- Finger grip for a small steel flap that hinges at its lower edge and closes a compartment.
- It sits on the flap's front, round a cam lock.
- Flap: 2 mm sheet with a 19.25 mm hole, 21 mm below its upper edge.
- Lock: barrel 19 mm across, 30 mm long, with a 23 mm head in front and a 3 mm nut behind the flap.
- Locked, its 2 mm cam, 0.2 mm behind the barrel's end, points up into a 10 mm wide slot in the frame. The slot's near wall lies 17.5 mm behind the flap's front face.
- The grip must stay below the flap's upper edge.
- Opening force: a 15 N magnetic catch at that edge.
- Used by hand, sometimes with gloves; 1,500 a year.

The lock already clamps whatever lies under its head, so the grip needs no screws of its own: it is a block with a 19.25 mm hole.

I cut it by laser from 12 mm aluminium plate, 46 × 36 mm with 4 mm corners. Half its height is 18 mm, so it ends 3 mm below the flap's edge. With the 2 mm flap it fills 14 mm of the 30 mm barrel, which leaves ample thread for the nut. The cam sets the limit on thickness: it lies 30.2 − 12 = 18.2 mm behind the flap's front face, 0.7 mm clear of the slot's near wall, so the plate can't be thicker with this lock.

Fingers need something to pull on. The back is milled away 9 mm deep along both short ends, leaving a 3 mm lip, 9 mm long, in front of a gap for the fingertips. The 28 mm between these rebates rests on the flap, wider than the lock's head, so the clamping force goes straight through. Black anodising finishes it.

Laser and mill leave sharp edges, and bare fingers pull on the lips. So a 0.5 mm chamfer runs round the front and round the back of each lip, which leaves 2 mm of the lip's 3 mm end flat. The four upright edges beside the gaps have the same. Next to the middle block, where the chamfer cutter can't reach the lips' back edges, a file finishes them. All other edges are deburred, and all this is done before anodising.

The model, in CadQuery:

```python
"""Flap pull."""

import cadquery as cq

LOCK_HOLE = 19.25
FLAP_PULL = (46, 36, 12)
PULL_LIP, PULL_REBATE = 3, 9  # room for a fingertip behind each end
PULL_EDGE = 0.5  # chamfer on the edges that fingers meet; the others are deburred

# the front layer, chamfered on both faces
lips = (
    cq.Workplane("XY")
    .workplane(offset=FLAP_PULL[2] - PULL_LIP)
    .rect(*FLAP_PULL[:2])
    .extrude(PULL_LIP)
    .edges("|Z")
    .fillet(4)
    .faces("|Z")
    .edges()
    .chamfer(PULL_EDGE)
)

pull = (
    cq.Workplane("XY")
    # the middle block between the rebates, drawn 1 mm into the front layer
    .box(
        FLAP_PULL[0] - 2 * PULL_REBATE,
        FLAP_PULL[1],
        FLAP_PULL[2] - PULL_LIP + 1,
        centered=(True, True, False),
    )
    .edges("|Z")
    .chamfer(PULL_EDGE)
    .union(lips)
    .faces(">Z")
    .workplane()
    .hole(LOCK_HOLE)
)

result = pull
```
